Behind a clear pane in the robot's front camera head sits a stereo camera. One part has to close the head's front, hold the pane and carry the camera, in line with each other. Datum: the pane's centre on the bezel's front face.

- Head: a 3 mm plastic shell, open in front, to which the bezel is bonded from inside. Its inner walls are about 108 mm either side at the foot, 28 mm below the centre. They close in higher up, under a roof about 26 mm above the centre.
- Nose: the cover below the head, which has no floor of its own. The nose's top slopes up rearward under the head. It lies about 16 mm below the bezel's foot at the sides, 21 mm further in, and 26 mm in a channel 70 mm wide down its middle.
- Pane: 99.5 × 34.5 mm with round ends, 1.5 mm thick, bonded on.
- Camera: body 122 × 22 × 10 mm. Two 18 mm eyes, 62 mm apart, stand 9.5 mm proud; they must not touch the pane. Two 2.9 mm tapping screws, 112 mm apart, come from behind.

There is no load beyond knocks. Rain, hosing and low sun all strike this face. Output: 3,000 a year.

Pane and camera stay in line most surely if one moulding carries both. ASA in a dark colour stands the sun, and reflects little into the lenses.

The base is a flat plate 3 mm thick, trimmed to the head's inner shape, so that its edge is the bonding joint. Head and bezel are some 216 mm wide and may each be 0.3 mm off, which can use up 0.3 mm a side, and the adhesive needs 0.1 mm more. So the plate is trimmed 0.4 mm smaller at the top and sides. A jig centres it in the head, and the adhesive is one that fills gaps up to 0.7 mm. Round the opening a frame rises 7 mm from the face. Its wall is 2.5 mm thick and leans in by 6°, which is ample draft, and its top is the seat for the pane's edge. Standing proud, it lets water run off round the pane.

Two posts on the back, 5.6 mm thick at their ends, hold the camera 7 mm behind the plate. The eyes then end 0.5 mm behind the front face, 7.5 mm short of the pane. At 112 mm apart the posts lie outside the frame and out of view.

The lip at the plate's foot slopes 36° to the tool's draw and all else stands square to the plate, so a two-part tool without slides will do. It is gated at the lower edge, away from the pane.

A flat plate alone doesn't close the front down to the nose: under its foot a slot 16 to 26 mm high stays open, through which a hose wets the lenses and the pane's back. So a lip, 3 mm thick like the plate, slopes back from the foot. Its underside ends 18 mm behind the front face and 41 mm below the centre at the sides, and 24 mm behind and 45 mm below further in, where the nose lies lower. Its edge follows the nose 1 mm clear, and its ends are bonded to the head's walls.

Only the channel stays open, as a drain 6 mm high. The lip ends there 4 mm behind the camera's back, so a jet that enters passes behind the camera. Splashes may still reach the lenses and the pane's back; a hose must show on the first heads whether they do.

The model, in CadQuery:

```python
"""Bezel."""

import math
import cadquery as cq

WALL = 3
DRAFT = 1
STEREO_SCREWS = [(-56, 0), (56, 0)]
STEREO_POST = 7
HEAD_REAR = 203
HEAD_EDGE_R = 6
BEZEL_FACE = ((312, 0, 372), 0, -17)
HEAD_FACETS = [((312, 0, 376), 0, 84.5), ((312, 20, 376), 48, 81.5), ((310, 60, 372), 76, 73), ((306, 99, 364), 85, 38), ((290, 111, 330), 89, 2),
               ((HEAD_REAR, 0, 350), 180, DRAFT), ((360, 0, 0), 0, 0), ((0, 0, 280), 0, -90)]
WINDOW, WINDOW_DROP, WINDOW_RISE, BEZEL_FOOT = (100, 35), 25, 7, 53
BEZEL_GAP = 0.4  # a side, for the adhesive and both mouldings' tolerances
LIP_END, LIP_GAP = (-54, -36), 1  # the lip slopes toward this height and depth, but ends so far above the nose
NOSE_X, NOSE_KNEE, NOSE_SLOPE = 333, 286, 25
NOSE_TOP = [(130, -40), (130, 0), (95, 0), (87, -8), (85, -8), (82, -5)]  # half its section, square to the slope; the channel is left out, and so stays open as a drain


def facet(point, turn, rise):
    """The plane through point with that normal; its x runs level."""
    t, r = math.radians(turn), math.radians(rise)
    return cq.Plane(origin=point, xDir=(-math.sin(t), math.cos(t), 0), normal=(math.cos(r) * math.cos(t), math.cos(r) * math.sin(t), math.sin(r)))


def paired(facets):
    """The facets and their mirror images on the right side."""
    return facets + [((x, -y, z), -turn, rise) for (x, y, z), turn, rise in facets if turn % 180]


def beside(points, by, closed=True):
    """The corners of a line that runs parallel to points, by so much to their left."""
    corners, out = [cq.Vector(*p) for p in points], []
    for k, corner in enumerate(corners):
        ways = [(corner - corners[k - 1]).normalized(), (corners[(k + 1) % len(corners)] - corner).normalized()]
        if not closed and k in (0, len(corners) - 1):
            ways = [ways[k == 0]] * 2
        shift = (ways[0] + ways[1]) * (by / (1 + ways[0].dot(ways[1])))
        out.append((corner.x - shift.y, corner.y + shift.x))
    return out


def faceted(facets, radius, inset):
    """The convex body inside the facets with edges of that radius, moved in by inset."""
    body = cq.Workplane("XY").box(1200, 1200, 1200)
    for one in facets:
        body = body.cut(cq.Workplane(facet(*one)).workplane(offset=-radius).rect(4000, 4000).extrude(2000))
    return body.solids().shell(radius - inset).union(body)


def cones(z, d, length, at=((0, 0),), draft=0.5):
    """Round posts or cores that start at height z at diameter d and widen by draft."""
    cone = cq.Solid.makeCone(d / 2, d / 2 + length * math.tan(math.radians(draft)), length)
    return (
        cq.Workplane("XY", origin=(0, 0, z))
        .pushPoints(at)
        .eachpoint(lambda loc: cone.moved(loc), True, True)
    )


def about_y(points):
    return points + [(-u, v) for u, v in reversed(points)]


STEREO_PILOT = 2.3


def stereo_posts(z):
    """The posts of a stereo camera, whose face lies at height z."""
    return cones(z, 5.6, STEREO_POST + 1, STEREO_SCREWS).cut(
        cones(z, STEREO_PILOT, STEREO_POST, STEREO_SCREWS, -0.5)
    )


def head_skin(inset):
    return faceted(paired(HEAD_FACETS), HEAD_EDGE_R, inset)


BEZEL = cq.Location(facet(*BEZEL_FACE)) * cq.Location((0, -WINDOW_DROP, 0))


def window_frame(inset):
    length, width = WINDOW
    return (
        cq.Workplane("XY", origin=(0, 0, -WALL))
        .slot2D(length + 2 - 2 * inset, width + 2 - 2 * inset)
        .extrude(WINDOW_RISE + WALL, taper=6)
    )


def nose_slope():
    """The nose's top under the head, with the lip's clearance over it."""
    return (
        cq.Workplane(facet((NOSE_X, 0, NOSE_KNEE), 0, -NOSE_SLOPE))
        .polyline(beside(about_y(NOSE_TOP), -LIP_GAP))
        .close()
        .extrude(100, both=True)
    )


def make_bezel():
    front = [(60, 0), (WINDOW_DROP - BEZEL_FOOT, 0), LIP_END]  # down the plate's face and back under the lip
    return (
        cq.Workplane("YZ")
        .polyline(front + beside(front, WALL, False)[::-1])
        .close()
        .extrude(130, both=True)
        .intersect(cq.Workplane(obj=head_skin(WALL + BEZEL_GAP).val().moved(BEZEL.inverse)))
        .cut(cq.Workplane(obj=nose_slope().val().moved(BEZEL.inverse)))
        .union(window_frame(0))
        .cut(window_frame(2.5))
        .union(stereo_posts(-WALL - STEREO_POST))
    )


result = make_bezel()
```
